Behind a toy's switch and fuse, one part must cover both, bear the front end of a gear shaft and guide a slider. Heights are from the gear's axis, depths from the case seam. Three 4.8 mm posts for 2.3 mm screws end 8.5 mm forward: one 9.5 mm up on centre, two 16 mm down, 14 mm either side. The 12 mm switch, centred 12.7 mm down, has its back 12.5 mm forward and passes on 50 N. The 2 mm shaft ends 6 mm forward and loads its bearing with up to 19 N; its 4.6 mm hub starts 4.1 mm behind the seam, the gear's web at 5.5 mm. Slider shoes 20 mm long, with 1.7 mm grooves 18.3 mm either side whose floors lie 0.05 mm behind the seam, travel 7 mm, from 13.5 mm up to 13.5 mm down. Shaft and grooves are silicone greased. Fuse and lugs, 22.5 to 28 mm down and within 8 mm of centre, end 2.8 mm forward; a pump splashes behind them. The lugs come out through the back of the battery bay, which lies 3.5 mm forward and has its top edge 26 mm down. 100,000 a year.

One ABS moulding ties bearing and rails together, so the gear and slider line up without adjustment. The base is a 39 x 38.5 mm plate, 1.5 mm thick.

The bearing is a plain 2.1 mm bore that holds the last 2.5 mm of shaft; 19 N makes 3.8 MPa there. A funnel leads into it. The boss's 5.1 mm well surrounds the hub, so the gear stays up while the toy is still open.

The rails are 1.3 mm wide for 0.2 mm of play a side, and 27 mm long: the shoe's 20 plus the 7 mm stroke. They run from 14 mm up to 13 mm down, so at the bottom of the stroke the shoe overhangs by 0.5 mm and 19.5 mm of it stays guided.

Two ribs reach forward to the switch's back and take the 50 N. The screw heads sit in wells, and a skirt round each centres the deck on its post, which sets the bearing's position. At the lower edge a hood rises over the fuse and lugs, leaving 0.5 mm above the fuse, and keeps the pump's splashes off.

The model, in CadQuery:

```python
"""Gear deck."""

import math
import cadquery as cq

WALL = 1.5
RIB = 1.2
DRAFT = 0.6  # degrees, on ribs, posts and bores
GAP = 0.2  # play of moulded pieces that run or drop in
SIDES = (1, -1)
NOSE_Z = 102.3
CLEAR_D = 2.6
WELL_D = 5
BOSS_D = 5
LEAD_IN = 0.4
BAY_FLOOR = -5
SWITCH_Y = (-19, -12.5)
GEAR_Z = 115
GEAR_WEB_Y = (5.5, 7)
GEAR_HUB_D = 4.6
GEAR_SHAFT_Y = -6
JOURNAL_D = 2.1
JOURNAL_L = 2.5
END_FLOAT = 0.3
DECK_W, DECK_Z, DECK_Y = 39, (91, 129.5), (-6.5, -5)
GUARD_W, GUARD_Z, GUARD_Y = 17, (85.8, 95), -2.3  # the room in the deck's splash guard, which shuts fuse and lugs off from the pump's mouth
DECK_SCREWS = ((0, 124.5), (14, 99), (-14, 99))
DECK_SCREW_SEAT = -7
DECK_POST_TOP = -8.5
JOURNAL_BOSS_D, RAIL_X, RAIL_Z, RAIL_TOP = 8, 18.3, (102, 129), 0
LEG_IN = 16.2


def rising(x, z, root, top):
    return cq.Workplane(cq.Plane(origin=(x, root, z), xDir=(1, 0, 0), normal=(0, math.copysign(1, top - root), 0)))


def post(x, z, d, root, top, draft=DRAFT):
    """A round post, or a cored hole: d across at its top, and wider toward its root."""
    high = abs(top - root)
    if not draft:
        return rising(x, z, root, top).circle(d / 2).extrude(high)
    foot_r = d / 2 + high * math.tan(math.radians(draft))
    up = cq.Vector(0, math.copysign(1, top - root), 0)
    return cq.Workplane(obj=cq.Solid.makeCone(foot_r, d / 2, high, cq.Vector(x, root, z), up))


def rib(x, z, w, h, root, top, r=0, draft=DRAFT):
    """A rib, or a pocket: w (along x) by h (along z) at its top, and wider toward its root."""
    high = abs(top - root)
    grow = high * math.tan(math.radians(draft))
    foot = cq.Sketch().rect(w + 2 * grow, h + 2 * grow)
    if r:
        foot = foot.vertices().fillet(r + grow)
    return rising(x, z, root, top).placeSketch(foot).extrude(high, taper=draft)


def mid(pair):
    return sum(pair) / 2


def span(pair):
    return abs(pair[1] - pair[0])


def guard_room():
    """Room under the deck's splash guard for the fuse, the lugs and the black lead."""
    return rib(0, mid(GUARD_Z), GUARD_W, span(GUARD_Z), DECK_Y[0] - 1, GUARD_Y, r=0.8)


def make_gear_deck():
    """Covers the switch and the fuse, and carries the gear's bearing and the slider's rails.
    z is the height above the toy's sole, with the gear's axis at GEAR_Z; y = 0 is the case seam, and -y is forward."""
    boss_top, floor, well_d = GEAR_WEB_Y[0] - END_FLOAT, GEAR_SHAFT_Y + JOURNAL_L, GEAR_HUB_D + 0.5
    deck = (
        rib(0, mid(DECK_Z), DECK_W, span(DECK_Z), *DECK_Y, r=2)
        .union(rib(0, mid(GUARD_Z), GUARD_W + 2 * RIB, span(GUARD_Z) + 2 * RIB, DECK_Y[1], GUARD_Y + RIB, r=2))
        .cut(rib(0, DECK_Z[0] - 10, DECK_W, 20, DECK_Y[0], BAY_FLOOR + WALL + GAP, draft=0))  # the guard's lower end laps over the bay's back
        .cut(guard_room())
    )
    # the boss: a well that steadies the hub until the case is shut, with a funnel down to the journal
    bore = (
        cq.Workplane("XY", origin=(0, 0, GEAR_Z))
        .polyline([
            (0, DECK_Y[0]),
            (JOURNAL_D / 2, DECK_Y[0]),
            (JOURNAL_D / 2, floor),
            (well_d / 2 - 0.1, floor + 0.8),
            (well_d / 2, boss_top - LEAD_IN),
            (well_d / 2 + LEAD_IN, boss_top),
            (0, boss_top),
        ])
        .close()
        .revolve(360, (0, 0, 0), (0, 1, 0))
    )
    deck = deck.union(post(0, GEAR_Z, JOURNAL_BOSS_D, DECK_Y[1], boss_top)).cut(bore)
    for s in SIDES:
        deck = deck.union(rib(s * RAIL_X, mid(RAIL_Z), RIB + 0.1, span(RAIL_Z), DECK_Y[1], RAIL_TOP, r=0.5))
        deck = deck.union(rib(0, NOSE_Z + s * 4, 8, RIB, DECK_Y[0], SWITCH_Y[1]))
    deck = (
        deck.edges()
        .filter(lambda e: abs(e.Center().y - RAIL_TOP) < 0.01 and abs(e.Center().x) > LEG_IN)
        .chamfer(0.3)
    )
    for x, z in DECK_SCREWS:  # wells for the heads, with a skirt that centres on the post
        deck = (
            deck.union(post(x, z, WELL_D + 2 * RIB, DECK_Y[0], DECK_POST_TOP - WALL))
            .cut(post(x, z, WELL_D, DECK_Y[1] + 1, DECK_SCREW_SEAT))
            .cut(post(x, z, BOSS_D - 0.1, DECK_POST_TOP - WALL - 1, DECK_POST_TOP))
            .cut(post(x, z, BOSS_D - 0.1, DECK_POST_TOP - WALL - 0.1, DECK_POST_TOP - WALL + 0.3, draft=45))
            .cut(post(x, z, CLEAR_D, DECK_SCREW_SEAT + 1, DECK_POST_TOP - 1, draft=0))
        )
    return deck


result = make_gear_deck()
```
